Two tension springs pull a tow pin upward from its lower end. Design the piece that links the springs to the pin.

Use the pin's axis and its lower end face as the datum. The pin is 25 in diameter, with an M8 thread in that face. The springs hang at x ±56. Their lower hooks are rings of 1.8 mm wire, 14.4 inside, standing square to the x axis. Each pulls with 62 N when the pin is down and 31 N when it is up, and the pin makes this 50 mm stroke at every coupling.

The underside of a shelf lies 53 above the datum when the pin is down. The finished module is lowered through a slot in that shelf, 140 by 32, so the piece has to pass it. The hooks must not wander sideways. Dry indoor use; 120 a year.

This is a small beam, held in the middle and pulled up at both ends. Each side brings 62 × 56 = 3.5 N m. A strip of 4 mm S235 is 22 wide at the middle, less a 9 mm hole for the M8 screw. The stress there is 3470 / (13 × 16 / 6) = 100 MPa with the pin down, and half that with it up.

The width tapers to 10 at the ends, since the moment falls off toward them. At x ±56 two notches leave a neck 6 wide. The hook lies round it and can't slide along the bar, and a 6 by 4 neck fits easily inside the 14.4 ring.

At 130 by 22 the bar passes the shelf's slot with 5 mm on every side. It sits below the pin's end face, so 3 mm remain under the shelf at full stroke. It is cut by laser, tumbled so that no burr nicks the wire, and zinc-plated.

The model, in build123d:

```python
"""Spring bar, on the pin's axis. z counts from the ground: with the pin down, its lower end face is at z = 72."""

from build123d import *

WALL = 4
PIN_BOTTOM = 72
PIN_SPRING_X = 56
CLEAR = {3: 3.4, 4: 4.5, 5: 5.5, 6: 6.6, 8: 9, 10: 11, 12: 13.5}  # clearance holes


def grid(dx, dy, x=0, y=0):
    return [(x + i * dx / 2, y + j * dy / 2) for i in (-1, 1) for j in (-1, 1)]


def outline(points, radius=0):
    """A closed polygon with rounded corners; a third number is that corner's own radius."""
    with BuildSketch(mode=Mode.PRIVATE) as sketch:
        flat = [p[:2] for p in points]
        turning = sum(a[0] * b[1] - b[0] * a[1] for a, b in zip(flat, flat[1:] + flat[:1]))
        Polygon(*(flat if turning > 0 else flat[::-1]), align=None)
        for p in points:
            if r := p[2] if len(p) > 2 else radius:
                fillet(sketch.vertices().sort_by_distance((*p[:2], 0))[0], r)
    return sketch.sketch


def both_halves(points):
    return outline(points + [(-x, *rest) for x, *rest in points[::-1]])


def flat_plate(face, z0, t, holes):
    """A level plate with holes of (diameter, places)."""
    with BuildPart() as plate:
        with BuildSketch(Plane.XY.offset(z0)):
            add(face)
            for d, places in holes:
                with Locations(*places):
                    Circle(d / 2, mode=Mode.SUBTRACT)
        extrude(amount=t)
    return plate.part


with BuildSketch() as plan:
    add(both_halves([(14, -11, 20), (PIN_SPRING_X + 9, -5, 2), (PIN_SPRING_X + 9, 5, 2), (14, 11, 20)]))
    with Locations(*grid(2 * PIN_SPRING_X, 2 * 7)):  # necks for the springs' hooks
        SlotOverall(8, 4, rotation=90, mode=Mode.SUBTRACT)

result = flat_plate(plan.sketch, PIN_BOTTOM - WALL, WALL, [(CLEAR[8], [(0, 0)])])
```
